A therapy robot's hand grip swivels on an upright spindle, which also holds the handle's bearings together.

Datum: z = 0 on the upper bearing's top face.
- Below it lies a stack with a 10 mm bore, 75 mm high: two bearings (inner rings 12.9 outside), a spacer and a bush whose top is at z = −59. An M8 nut, 6.8 high, on a 1.6 mm washer clamps the stack from below. Free room goes down to z = −102.
- Above: a plastic grip, bore Ø14 for 68 mm, then Ø13.8 for 50 mm more. Its foot rests at z = 3 and must clear the bearings. It swivels freely.
- The grip's M4 retaining screw ends 5.6 mm from the axis at z = 20.
- A Ø22 bore surrounds z = 1 to 3.
- Load: 50 N sideways at z = 85.
- The spindle must be held while the nut is tightened.
- 20 a year.

Bending sets the strength. If only the bush holds the spindle, 50 N acts 144 mm above it: 7.2 N·m on Ø10, or 74 MPa. Turned 7075 aluminium carries that easily and stays light.

The Ø9.99 journal runs down through the stack to 3 mm above its foot. The M8 thread starts below the bush, where it takes only the nut's pull. Above the bearings a 1 mm step, Ø12.8, bears on the inner ring alone. A Ø20 collar on it carries the grip's foot.

The grip runs on Ø13.85, with 0.15 mm of play, and hard anodising protects that surface from wear. A groove, Ø10 and 5 mm wide, lets the screw's end run free but keeps the grip on. The top is reduced to Ø11, with a Ø4 cross hole for a bar that holds the spindle against the nut.

The model, in CadQuery:

```python
"""Spindle. Here z is the height above the table: the upper bearing's top face, z = 0 in the brief, is at z = 128."""

import cadquery as cq

END_GAP = 0.5
HANDLE_BEARING = (10, 12.9, 19, 5)  # 6800
JOURNAL_PLAY = 0.01
SPACER_PLAY = 0.1
EDGE = 1
UPPER_Z = (69, 128)
SLEEVE_Z = (129, 164)
GRIP_D = 32
GRIP_Z = (131, 262)
GRIP_BORE = (14, 68)
GRIP_PLAY = 0.15
GRIP_SCREW_Z = 148
GRIP_GROOVE = (10, 5)
SPINDLE_Z, SPINDLE_COLLAR_D, SPINDLE_END, TOMMY_D = (43, 205), 20, (11, 10), 4  # a bar in its end holds it against the nut
NUT_Z = 53


def turned(profile):
    """A half section of (diameter, z) points, revolved about z."""
    return cq.Workplane("XZ").polyline([(d / 2, z) for d, z in profile]).close().revolve(360, (0, 0), (0, 1))


def ring_seat(bearing):
    """The diameter of a face that bears on the inner ring alone."""
    return bearing[1] - SPACER_PLAY


def spindle_outline():
    (low, high), step, seat = SPINDLE_Z, NUT_Z + 2 * EDGE, ring_seat(HANDLE_BEARING)
    journal, run, (end, length) = HANDLE_BEARING[0] - JOURNAL_PLAY, GRIP_BORE[0] - GRIP_PLAY, SPINDLE_END
    return [(8 - 2 * EDGE, low), (8, low + EDGE), (8, step), (journal, step + EDGE), (journal, UPPER_Z[1]), (seat, UPPER_Z[1]), (seat, SLEEVE_Z[0]),
            (SPINDLE_COLLAR_D, SLEEVE_Z[0]), (SPINDLE_COLLAR_D, GRIP_Z[0]), (run, GRIP_Z[0]), (run, high - length - EDGE), (end, high - length + EDGE),
            (end, high - END_GAP), (end - 2 * END_GAP, high)]


(d, w), z = GRIP_GROOVE, GRIP_SCREW_Z
groove = turned([(d, z - w / 2), (GRIP_D, z - w / 2), (GRIP_D, z + w / 2), (d, z + w / 2)])
tommy_hole = (
    cq.Workplane("YZ", origin=(0, 0, SPINDLE_Z[1] - SPINDLE_END[1] / 2))
    .circle(TOMMY_D / 2)
    .extrude(GRIP_D, both=True)
)

# M8 at its foot, which takes the nut's pull only
spindle = turned([(0, SPINDLE_Z[0]), *spindle_outline(), (0, SPINDLE_Z[1])]).cut(groove).cut(tommy_hole)

result = spindle
```
